The vertical ram of a tall router has two parallel uprights. This part is one of them.

Heights are from the top of the ram's foot plate; sideways sizes from the ram's middle.
- Screw supports and a motor flange sit between the two uprights and need 140 mm of clear width.
- A guide rail on a 60 mm wide bar runs up the back, centred at 148 mm. Guide blocks load it up to 1,600 mm.
- A cover leaves room out to 178 mm, and 175 mm forward from the back face.
- At full reach the cutter is 1,730 mm below the lower guide blocks and pushes with 300 N, shared by both uprights. The foot plate is then 1,080 mm below those blocks.
- Ram and saddle, about 250 kg, are lifted by the tops of the two uprights.
- 40 a year.

Stress is no issue: half of 300 N x 1,730 mm on this section gives about 2.3 MPa. Bending is what the cutter feels, so I want depth in the fore-and-aft direction and a closed section.

Standard 150 x 100 x 6 mm S235 tube fits the room, with the 150 mm side running forward. Centred at 120 mm, its inner wall is at 70 mm, which leaves the 140 mm for the drive, and its back carries most of the rail's bar. A pair has about 16.8 million mm⁴. The 300 N acts at the cutter, 650 mm below the foot, so with all below the foot taken as rigid, the bending of the two tubes below the lower guide blocks moves the cutter 300 x (1,730³ - 650³) / (3 x 210,000 x 16.8 million) = 0.14 mm. The upper guide blocks are 447 mm higher, and the bending between upper and lower blocks adds 300 x 1,730² x 447 / (3 x 210,000 x 16.8 million) = 0.04 mm, which makes 0.18 mm from the tubes alone. The rails' bars, welded to their backs, lessen that.

The tube is sawn to 1,845 mm, past the highest guide block. A 25 mm hole in the outer wall, 40 mm below the top, takes a shackle: 1.2 kN / (25 x 6) = 8 MPa. Sawing and one drilled hole are all it needs before welding.

The model, in build123d:

```python
"""Ram tube. z = 0 is its lower end, on top of the foot plate; x = y = 0 is the tube's own middle, 120 mm from the ram's, and +y points outward.
RAM_BOTTOM (the foot plate's underside), RAM_TOP and LIFTING_Z are heights above the floor."""

from build123d import *

FLANGE = 20
RAM_TUBE = (150, 100, 6)
RAM_BOTTOM = 1615
RAM_TOP = 3480
LIFTING_HOLE, LIFTING_Z = 25, 3440  # for the shackles that lift ram and saddle onto the beam
FAR = (0, 1, 0)
BELOW = (Align.CENTER, Align.CENTER, Align.MAX)
CUT = Mode.SUBTRACT


def holes(points, out, d, depth):
    """Holes from the given points of a face that looks toward `out`."""
    with Locations(*[Plane(p, z_dir=out) for p in points]):
        Cylinder(d / 2, depth, align=BELOW, mode=CUT)


def box_section(w, h, wall):
    with BuildSketch() as section:
        RectangleRounded(w, h, 2 * wall)
        RectangleRounded(w - 2 * wall, h - 2 * wall, wall, mode=CUT)
    return section.sketch


with BuildPart() as p:
    extrude(box_section(*RAM_TUBE), amount=RAM_TOP - RAM_BOTTOM - FLANGE)
    holes([(0, RAM_TUBE[1] / 2, LIFTING_Z - RAM_BOTTOM - FLANGE)], FAR, LIFTING_HOLE, RAM_TUBE[2])

result = p.part
```
